Design the fixed friction face of a spring-applied brake. Springs press a lined disc against it with 360 N, and it takes 2.5 N m of the braking torque. The lining covers the ring from 35 to 48 mm in diameter.

Datum: the shaft axis and the friction face.
- The back lies flat on an aluminium shield with a raised pilot, 28 mm across and 1.5 mm high.
- Three steel spacers tie it to the magnet at radius 28.5 mm, at 30°, 150° and 274°. Their ends are 6.03 mm in diameter and enter 2.6 mm from the friction side.
- The spacers set an air gap of 0.15 mm, so the face must be flat.
- The housing leaves 69 mm in diameter.

It runs dry, at up to 110 °C. 2,000 a year are needed.

Aluminium would wear under the lining, so the face is a separate plate of C45. It is flat with simple holes, and laser cutting needs no tool at this volume. Both faces are then ground, because any error in flatness comes off the 0.15 mm air gap.

The thickness is 2.8 mm. The spacers' ends enter 2.6 mm and so stay 0.2 mm below the back, which can lie flat on the shield. The shield supports the plate, so bending does not set the thickness.

The three holes are reamed to 6 H7 for a press fit and placed within 0.02 mm. An outside of 66 mm leaves 1.5 mm of steel beyond them. Toward the middle they end at radius 25.5 mm, clear of the lining at 24 mm. The bore of 28.3 mm drops over the pilot with 0.15 mm all round.

The model, in CadQuery:

```python
"""Brake plate."""

import math
import cadquery as cq


def polar(radius, angle):
    return radius * math.cos(math.radians(angle)), radius * math.sin(math.radians(angle))


BRAKE_PILOT = 28
BRAKE_OD = 66
PLATE_T = 2.8
BRAKE_R = 28.5
BRAKE_ANGLES = (30, 150, 274)
BRAKE_SCREWS = [polar(BRAKE_R, a) for a in BRAKE_ANGLES]
SPACER_SEAT = 6


def brake_plate_blank():
    return (
        cq.Workplane("XY")
        .circle(BRAKE_OD / 2)
        .circle(BRAKE_PILOT / 2 + 0.15)
        .extrude(PLATE_T)
    )


result = (
    brake_plate_blank()
    .cut(
        cq.Workplane("XY")
        .pushPoints(BRAKE_SCREWS)
        .circle(SPACER_SEAT / 2)
        .extrude(PLATE_T)
    )
)
```
